- Presses the end of a drive belt into a toothed plate, so that the belt can't climb out of its teeth.
- Belt: AT10 × 32, steel cords, 10 mm tooth pitch, flanks at 25°. Its pull reaches 4,600 N.
- Toothed plate under the belt: 76 long, 32 wide, with M6 screws on its centre line at ±10 and ±30 from its middle.
- A cover's opening passes 8 mm above the belt's back; part and screw heads must both stay below it.
- It is in sight and gets wiped with disinfectant.
- 200 a year, two in each machine.

At 25° flanks the pull lifts the belt with 4,600 × tan 25° = 2,145 N. The clamp spreads that over the belt's full 76 × 32 mm, a pressure of 0.88 MPa.

The screws stand in one row, so each half of the plate is a cantilever 16 wide. With the holes taken off, 3 mm gives about 115 MPa, against 205 MPa yield for 304 stainless. At 2 mm it would be 259 MPa and the plate would bend open. With 3.3 mm button heads the stack is 6.3 high and passes under the cover.

Stainless is safe where disinfectant creeps under the coating. The blank is cut by laser with its four 6.6 mm holes and 3 mm corners, then tumbled, since the clamp is in reach.

The model, in CadQuery:

```python
"""Belt clamp."""

import cadquery as cq

CLEAR = {3: 3.4, 4: 4.5, 5: 5.5, 6: 6.6, 8: 9, 10: 11, 12: 13.5, 16: 16.5, 22: 22.5}  # ISO 273 up to M12

BELT_WIDTH = 32
BELT_PITCH = 10
BELT_CLAMP_LENGTH = 76
BELT_CLAMP_THICKNESS = 3

result = (
    cq.Workplane("XY")
    .box(BELT_CLAMP_LENGTH, BELT_WIDTH, BELT_CLAMP_THICKNESS, centered=(True, True, False))
    .edges("|Z")
    .fillet(3)
    .faces(">Z")
    .workplane(origin=(0, 0, BELT_CLAMP_THICKNESS))
    .rarray(2 * BELT_PITCH, 1, 4, 1)
    .hole(CLEAR[6])
)
```
